- This gear drives the lead screw of a small actuator, and holds the screw in its bearing.
- Measured from the bearing's rear face, along the screw:
  - screw seat 2.02 mm in diameter, 0 to 4.3;
  - bearing inner ring 3.7 mm outside; the outer ring must not be touched;
  - a housing wall with a 5.2 mm hole, up to 0.8;
  - driving pinion, 2.5 to 5.05, on a parallel axis 3.75 away: 8 teeth, module 0.3, 25 degrees, profile shift +0.3;
  - another pinion on the screw's own axis, from 4.7.
- Reduction: 17 to 8.
- Torque: 6 mN m rated, 10 stalled, at up to 3,800 rpm, greased.
- Thrust toward the nut, up to 44 N, reaches the bearing through this gear.
- Needed: 40,000 a year.

The teeth have to sit beyond the housing wall while the thrust face has to reach back through it, so gear and spacer become one piece: a 1.6 mm toothed rim at the far end of a 4.3 mm hub. The hub is 3.4 mm across. It passes the 5.2 mm hole and touches only the inner ring.

Seventeen teeth with a shift of -0.3 match the pinion on 3.75 mm centres, and 0.05 mm of backlash comes off this gear. At the pitch radius of 2.55 mm, 6 mN m is only 2.4 N on the teeth, so free-cutting brass C360 will do.

Bore, hub and thrust face are turned in one chucking, which keeps the face square, and the teeth are hobbed from that bore. The 2 mm bore presses on with 0.02 mm of interference over its full length, since the press also carries the 44 N of thrust.

CAD program (CadQuery, mm):

```python
"""Screw gear. Its hub holds the bearing's inner ring against the screw's collar.

z runs from the toothed end toward the bearing, whose rear face lies at z = 4.3.
"""

from math import acos, cos, pi, radians, sin, tan
import cadquery as cq

BREAK = 0.1
BEARING_W = 1.8
BEARING_X = 28.6
SCREW_X = (3.45, 34.7)
THRUST_D = 3.4
SEAT_X = BEARING_X + BEARING_W
MODULE, PINION_TEETH, WHEEL_TEETH, PRESSURE_ANGLE, SHIFT = 0.3, 8, 17, 25, 0.3
TOPPING, BACKLASH = 0.02, 0.05  # the pinions' tips are turned down to a land of 0.08; the backlash comes off the wheels
WHEEL_W, WHEEL_BORE = 1.6, 2


def shift_of(teeth):
    return SHIFT if teeth == PINION_TEETH else -SHIFT


def backlash_of(teeth):
    return 0 if teeth == PINION_TEETH else BACKLASH


def tip_radius(teeth):
    return MODULE * (teeth / 2 + 1 + shift_of(teeth)) - (TOPPING if teeth == PINION_TEETH else 0)


def spur(teeth):
    """Involute teeth; the first tooth points along x."""
    alpha, pitch, tip = radians(PRESSURE_ANGLE), MODULE * teeth / 2, tip_radius(teeth)
    base, root = pitch * cos(alpha), pitch + MODULE * (shift_of(teeth) - 1.25)
    thick = MODULE * (pi / 2 + 2 * shift_of(teeth) * tan(alpha)) - backlash_of(teeth)
    involute = lambda a: tan(a) - a
    half = lambda r: thick / 2 / pitch + involute(alpha) - involute(acos(min(base / r, 1)))
    polar = lambda r, a: (r * cos(a), r * sin(a))
    radii = [base + (tip - base) * (k / 4) ** 1.5 for k in range(5)]
    foot = pi / teeth - MODULE * (pi / 4 - tan(alpha)) / root  # half of the tooth at the root, where the hob's tip has left the gap
    gear = cq.Workplane("XY").moveTo(*polar(root, -foot))
    for k in range(teeth):
        mid, step = 2 * pi * k / teeth, 2 * pi / teeth
        rising = [polar(r, mid - half(r)) for r in radii]
        falling = [polar(r, mid + half(r)) for r in reversed(radii)]
        gear = (
            gear.lineTo(*rising[0])
            .spline(rising[1:], includeCurrent=True)
            .threePointArc(polar(tip, mid), falling[0])
            .spline(falling[1:], includeCurrent=True)
            .lineTo(*polar(root, mid + foot))
            .threePointArc(polar(root, mid + step / 2), polar(root, mid + step - foot))
        )
    return gear.close()


teeth = spur(WHEEL_TEETH)
hub = cq.Workplane("XY").circle(THRUST_D / 2).extrude(SCREW_X[1] - SEAT_X)
gear = (
    teeth.extrude(WHEEL_W)
    .union(hub)
    .faces(">Z")
    .workplane(origin=(0, 0, 0))
    .hole(WHEEL_BORE)
    .faces(">Z")
    .edges()
    .chamfer(BREAK)
)

result = gear
```
